A coiled pressure hose and a thin detergent tube, 6.2 kg together, hang on this part at the back of a pressure washer. It is welded between two 28 mm steel tubes, which lean back 12.5 degrees from upright and whose inner faces are 268 mm apart. Take the point midway between the tubes' axes, at the height of the welds, as datum. The coils' axis runs fore and aft; they fill the space from 19 to 160 mm behind the datum, and the hose coil is 277 mm across inside. The hose must not slide off when the cart hits a kerb, taken as three times its weight, and the user lifts it off by hand. Outdoor use; 4,000 pieces a year.

The hose needs two lines of support and an end stop, and a single bent wire gives both. It runs from one tube inward, back 182 mm, up 78 mm, across, and returns the same way. The two arms are 216 mm apart, so the coil rests on both and cannot swing like a ring on one peg. The raised end stands above the crown of the coil's inside, which is 58 mm over the arms.

The load's centre is about 104 mm behind the tubes. Each arm carries 60 N x 0.104 m / 2 = 3.1 N·m, or 62 MPa in 8 mm wire. A kerb triples that to 186 MPa. S355 steel leaves a factor of 1.9, where S235 would leave 1.3.

All six bends have the same 12 mm radius, for one tool on a wire bender. The ends butt against the tubes for welding, and the part is powder-coated with them.

The part in FreeCAD (millimetres):

```python
"""Hose hanger. The brief's datum is at HANGER_ROOT, not at the origin; +y points back and +z up."""

import math

import FreeCAD as App
import Part
from FreeCAD import Vector

X, Y, Z = Vector(1, 0, 0), Vector(0, 1, 0), Vector(0, 0, 1)
SHEET = 3
HALF = 165
TUBE_D = 28
LEG_X = HALF - SHEET - TUBE_D / 2
LEAN = 12.5
LEG_WAY = Vector(0, math.sin(math.radians(LEAN)), math.cos(math.radians(LEAN)))
KNEE = Vector(0, 463, 230)
WIRE_D = 8
WIRE_R = 12
HANGER_ROOT, HANGER_X, HANGER_REACH, HANGER_RISE = KNEE + LEG_WAY * 256, 108, 182, 78


def hoop(side, x):
    """The corner points of a frame with two like sides."""
    return [p - X * x for p in side] + [p + X * x for p in reversed(side)]


def rounded_path(points, radius):
    """A wire through the points, with its square corners rounded."""
    edges = []
    start = points[0]
    for before, corner, after in zip(points, points[1:], points[2:]):
        back = (before - corner).normalize()
        ahead = (after - corner).normalize()
        arc_start = corner + back * radius
        arc_mid = corner + (back + ahead) * (radius * (1 - math.sqrt(0.5)))
        arc_end = corner + ahead * radius
        edges.append(Part.LineSegment(start, arc_start).toShape())
        edges.append(Part.Arc(arc_start, arc_mid, arc_end).toShape())
        start = arc_end
    edges.append(Part.LineSegment(start, points[-1]).toShape())
    return Part.Wire(edges)


HANGER_PATH = [
    HANGER_ROOT - X * (LEG_X - TUBE_D / 2),
    *hoop(
        [
            HANGER_ROOT,
            HANGER_ROOT + Y * HANGER_REACH,
            HANGER_ROOT + Y * HANGER_REACH + Z * HANGER_RISE,
        ],
        HANGER_X,
    ),
    HANGER_ROOT + X * (LEG_X - TUBE_D / 2),
]
path = rounded_path(HANGER_PATH, WIRE_R)

profile = Part.Wire(Part.makeCircle(WIRE_D / 2, HANGER_PATH[0], X))
result = path.makePipeShell([profile], True, False)
Part.show(result)
```
